Along the top rails of a load carrier we need tie points for nets, covers and hung packs. The rail is 6061 tube, 30 mm in diameter, and its axis, which falls 9.5° toward the vehicle's rear, is the datum. It is welded into a frame that is aged afterwards.

Net cord is 8 mm thick and must go in and out with gloves on, yet not fall out when it hangs slack. The heaviest pack is 20 kg; with jolts of 2 g, that is 390 N straight down. The tie point may stand out up to 30 mm from the rail's axis, so that it doesn't catch on gates, and may hang up to 60 mm below it. It lives outdoors in mud and salt. Twelve go on each of 40 vehicles a year.

An open hook bent from rod gives 480 tie points a year without tooling. I take 8 mm 6061 in temper T4, which welds to the rail and is aged with it. Rod bought as T6 is likely to crack in so tight a bend.

The top of the rod follows the tube through 30°, which gives the weld some length. The rod then drops straight down outside the rail, reaching 23 mm from its axis, and curls inward under it at a radius of 14 mm. The eye is 20 mm wide inside and its lowest point is 50 mm below the axis. The curl turns 150° and ends in a straight 16 mm tip that points back up. Between tip and rail 11 mm remains: 8 mm cord passes, but has to be lifted to get out.

The load hangs 14 mm from the straight leg. 390 N x 14 mm over 50 mm³ is 109 MPa, plus 8 MPa of tension. The hook stands square to the sloping rail, so 390 N x sin 9.5° = 64 N also bends it sideways. At the lower end of the weld, 46 mm above the load, that is 59 MPa. At right angles to the 109 MPa it makes 124 MPa, or 132 MPa with the tension. On the inside of the curl the bending stress is 1.27 times that of a straight rod: 138 MPa, or 146 MPa with the tension.

Fully aged 6061 yields at 240 MPa, but beside a weld that isn't aged it yields at only about 115 MPa. The hook therefore depends on the ageing, and must carry no pack before it.

The model, in FreeCAD:

```python
"""Hook. Its head lies round the rail, which runs along the y axis; the eye curls in under the rail."""

import math
import FreeCAD as App
import Part
from FreeCAD import Vector

TUBE_D = 30
HOOK_D, HOOK_R, HOOK_WRAP, HOOK_LEAD, HOOK_DROP, HOOK_TURN, HOOK_TIP = 8, 14, 30, 3, 32, 150, 16


def sin(degrees):
    return math.sin(math.radians(degrees))


def cos(degrees):
    return math.cos(math.radians(degrees))


def polar(radius, degrees):
    return Vector(radius * cos(degrees), 0, radius * sin(degrees))


HOOK_SEAT = (TUBE_D + HOOK_D) / 2
HOOK_HEADING = Vector(sin(HOOK_WRAP), 0, -cos(HOOK_WRAP))
HOOK_START = polar(HOOK_SEAT, HOOK_WRAP) - HOOK_HEADING * HOOK_LEAD

wrap_start = polar(HOOK_SEAT, HOOK_WRAP)
wrap_end = Vector(HOOK_SEAT, 0, 0)
curl_start = Vector(HOOK_SEAT, 0, -HOOK_DROP)
curl_centre = Vector(HOOK_SEAT - HOOK_R, 0, -HOOK_DROP)
curl_end = curl_centre + polar(HOOK_R, -HOOK_TURN)
tip = curl_end + Vector(-sin(HOOK_TURN), 0, -cos(HOOK_TURN)) * HOOK_TIP

path = Part.Wire([
    Part.LineSegment(HOOK_START, wrap_start).toShape(),
    Part.Arc(wrap_start, polar(HOOK_SEAT, HOOK_WRAP / 2), wrap_end).toShape(),
    Part.LineSegment(wrap_end, curl_start).toShape(),
    Part.Arc(curl_start, curl_centre + polar(HOOK_R, -HOOK_TURN / 2), curl_end).toShape(),
    Part.LineSegment(curl_end, tip).toShape(),
])
section = Part.Wire([Part.Circle(HOOK_START, HOOK_HEADING, HOOK_D / 2).toShape()])
hook = path.makePipeShell([section], True, False)

result = hook
Part.show(result)
```
